Background: a ball screw's fixed bearings and the barrel round the screw both need a housing on a motor plate. Positions are along the screw axis from the plate's face, forward positive.

- Plate: bore 52 H7, 14.5 deep; four M6 screws from behind on a 64 circle, 10.5 mm beyond the face.
- Bearings: matched pair, 42 outside, from -3 to 23. A ring nut clamps them, with its M45 x 1.5 thread from -12 to -5 and a 41.5 mm nose from there to -3.
- Barrel: 70 outside, end face at 15, mouth 66.2 for 7.5 mm, then M66 x 1.5 to 30. O-ring 63 x 1.5.
- A 22 mm sleeve turns at 3000 rpm in front of the bearings and needs a grease barrier without contact.
- A rubber buffer, 48.8 outside and 28 inside, sits at 27. An overrun presses it with an estimated 14 kN.
- Loads: 7.2 kN axial, 116 N m tipping.
- 900 a year, used indoors.

Bearing bore, shoulder, spigot, collar and the land for the barrel are turned in one chucking, because they decide whether the screw runs true to the barrel. C45 suits the H6 bore and the fine threads, and the outside is blackened.

The collar is 74 across and 15 long. It gives the barrel a face to seat on and holds M6 threads 12 deep. Tipping over its edge, 116 N m pulls the hardest-loaded screw with 1.1 kN at most.

A 66.15 land next to the collar centres the barrel as it comes home, and the O-ring groove lies between land and thread. In front of the bearings the passage narrows to 22.6, a 0.3 mm gap round the sleeve that holds grease without rubbing.

The buffer is pressed into a 48 mm recess, 3 deep. Between its floor and the bearing shoulder 4 mm of steel remains, so 14 kN gives 14,000 / (π × 42 × 4) = 27 MPa in shear.

The part in build123d (millimetres):

```python
"""Bearing seat."""

import math
from build123d import *

RELIEF = 3  # width of the relief at the end of the ring nut's thread
LEAD_IN = 0.5
THREAD_CHAMFER = 1.1
PILOT_PLAY = 0.05  # of the lands that centre a threaded joint
SEAT_SCREW_CIRCLE = 64
BARREL_THREAD = 66
MOUTH_D = 66.2
JOINT_L = 15
LAND_D, LAND_L, GLAND_D, GLAND_W = MOUTH_D - PILOT_PLAY, 4, 63.8, 2.3  # pilot and groove for an O-ring 63 x 1.5
COLLAR_D, COLLAR_L = 74, 15
SPIGOT_D, SPIGOT_L, SPIGOT_PLAY = 52, 12, 0.03
BEARING_D = 42
BEARING_W = 13
SHOULDER_Z, ABUTMENT_D, SEAT_PASSAGE = 23, 36, 22.6  # the passage is a gap seal round the front sleeve
SEAT_TAP_DEPTH, SEAT_DRILL_DEPTH = 12, 13.6
RING_THREAD = 45
RING_NOSE_L = 2
BUFFER_SINK = 3
REAR_BUFFER_D = 48
SEAT_FRONT = COLLAR_L + JOINT_L
BEARING_BACK = SHOULDER_Z - 2 * BEARING_W
LOW = (Align.CENTER, Align.CENTER, Align.MIN)


def polar(circle, angles):
    return [(circle / 2 * math.cos(math.radians(a)), circle / 2 * math.sin(math.radians(a))) for a in angles]


SEAT_SCREWS = polar(SEAT_SCREW_CIRCLE, range(45, 360, 90))


def section(*corners):
    """Half section of a round piece, from corners given as (diameter, z)."""
    with BuildSketch(Plane.XZ, mode=Mode.PRIVATE) as half:
        Polygon(*[(d / 2, z) for d, z in corners], align=None)
    return half.sketch


def ring(outside, bore, z0, z1):
    return section((bore, z0), (outside, z0), (outside, z1), (bore, z1))


def rims(part, d, *heights):
    """The circular edges of diameter d at these heights."""
    return [e for e in part.edges().filter_by(GeomType.CIRCLE) if abs(2 * e.radius - d) < 0.001 and any(abs(e.arc_center.Z - z) < 0.001 and abs(e.center().Z - z) < 0.001 for z in heights)]


gland, thread_end = COLLAR_L + LAND_L, BEARING_BACK - RING_NOSE_L
with BuildPart() as seat:
    revolve(section((BEARING_D, -SPIGOT_L), (SPIGOT_D - SPIGOT_PLAY, -SPIGOT_L), (SPIGOT_D - SPIGOT_PLAY, 0), (COLLAR_D, 0), (COLLAR_D, COLLAR_L), (LAND_D, COLLAR_L), (LAND_D, gland + GLAND_W / 2),
                    (BARREL_THREAD, gland + GLAND_W / 2), (BARREL_THREAD, SEAT_FRONT), (REAR_BUFFER_D, SEAT_FRONT), (REAR_BUFFER_D, SEAT_FRONT - BUFFER_SINK), (SEAT_PASSAGE, SEAT_FRONT - BUFFER_SINK),
                    (SEAT_PASSAGE, SHOULDER_Z + 1), (ABUTMENT_D, SHOULDER_Z + 1), (ABUTMENT_D, SHOULDER_Z), (BEARING_D, SHOULDER_Z)), Axis.Z)
    revolve(ring(COLLAR_D, GLAND_D, gland, gland + GLAND_W), Axis.Z, mode=Mode.SUBTRACT)
    revolve(section((0, -SPIGOT_L), (RING_THREAD, -SPIGOT_L), (RING_THREAD, thread_end), (RING_THREAD + 0.4, thread_end), (RING_THREAD + 0.4, thread_end + RELIEF), (0, thread_end + RELIEF)), Axis.Z, mode=Mode.SUBTRACT)
    chamfer(rims(seat, BARREL_THREAD, SEAT_FRONT), THREAD_CHAMFER)
    chamfer(rims(seat, SPIGOT_D - SPIGOT_PLAY, -SPIGOT_L) + rims(seat, COLLAR_D, 0, COLLAR_L) + rims(seat, BEARING_D, thread_end + RELIEF) + rims(seat, REAR_BUFFER_D, SEAT_FRONT), LEAD_IN)
    with Locations(*SEAT_SCREWS):
        Cylinder(6 / 2, SEAT_TAP_DEPTH, align=LOW, mode=Mode.SUBTRACT)  # M6
        Cylinder(5 / 2, SEAT_DRILL_DEPTH, align=LOW, mode=Mode.SUBTRACT)

result = seat.part
```
